- This is the pivot on which a wrist hoop nods. There is one at each side of the wrist, so 24 are needed a year.
- Datum: the inner face of the forearm rail.
- The rail is 4 mm thick with a 6 mm hole. Outside it lies a 4 mm plate with a 6.15 mm hole, which the post must centre.
- An acetal hub turns on the post: bore 6.1 mm, occupying 1.05 to 9.0 mm inward of the datum. It swings 88°.
- The hub must be held endwise with about 0.1 mm of play in all, which may not change when screws are tightened.
- The hoop behind the hub has a 10 mm opening, the only access from inside.
- Radial load on the hub: up to 333 N, when the stop on its side meets first.
- Runs dry, near damp skin.

Dry running on acetal beside damp skin calls for a smooth steel that doesn't rust, so the post is turned from 303 stainless.

A 6.08 mm knurled end, 8 mm long, is pressed through the rail and carries on through the outer plate. A flange 10 mm across and 1 mm thick seats on the rail. The journal is 5.95 mm, 0.15 mm under the hub's bore, and 8.05 mm long. A washer screwed against its end therefore leaves the 7.95 mm hub 0.1 mm of play however hard the screw is driven.

The post is tapped M4 right through, so both ends take a screw, and the inner one goes in through the hoop's opening. The load gives 333 / (5.95 x 7.95) = 7 MPa on the acetal. At the rail face the hollow post bends at 333 N x 5 mm / 17.9 mm³ = 93 MPa, well below the steel's yield. Both ends have 0.3 mm chamfers for pressing and assembly.

CAD program (FreeCAD, mm):

```python
"""Wrist post."""

import FreeCAD as App
import Part
from FreeCAD import Vector

PLATE = 4  # acetal plates and aluminium strip
BORE = 6
RUNNING = 0.05
PLAY = 0.05
POST_FLANGE_D = 10
POST_HOLE, KNURL = {3: 4.6, 4: 6}, 0.08  # by a post's thread, the hole for its knurled end, which stands this much over
EDGE = 0.3  # lead-in chamfers
RAIL_FRONT_Y = 87
HOOP_FLAT = 74
WRIST_FLANGE = 1
WRIST_WHEEL = RAIL_FRONT_Y - PLATE - WRIST_FLANGE - PLAY - HOOP_FLAT
WRIST_POST = (2 * PLATE, POST_FLANGE_D, WRIST_FLANGE, WRIST_WHEEL + 2 * PLAY, 4)


def pivot_post(seat, flange_d, flange, length, thread, seat_d=None, bore=BORE):
    """Z = 0 is the back of the flange. The knurled end is pressed right through its plate, so a screw in either end tightens on steel and the end play stays."""
    bottom, top = -seat, flange + length
    post = Part.makeCylinder((seat_d or POST_HOLE[thread] + KNURL) / 2, seat, Vector(0, 0, bottom))
    post = post.fuse(Part.makeCylinder(flange_d / 2, flange))
    post = post.fuse(Part.makeCylinder((bore - RUNNING) / 2, top)).removeSplitter()
    ends = [e for e in post.Edges if min(abs(e.CenterOfMass.z - z) for z in (bottom, top)) < 1e-4]
    post = post.makeChamfer(EDGE, ends)
    return post.cut(Part.makeCylinder(thread / 2, top - bottom, Vector(0, 0, bottom)))


result = pivot_post(*WRIST_POST)
Part.show(result)
```
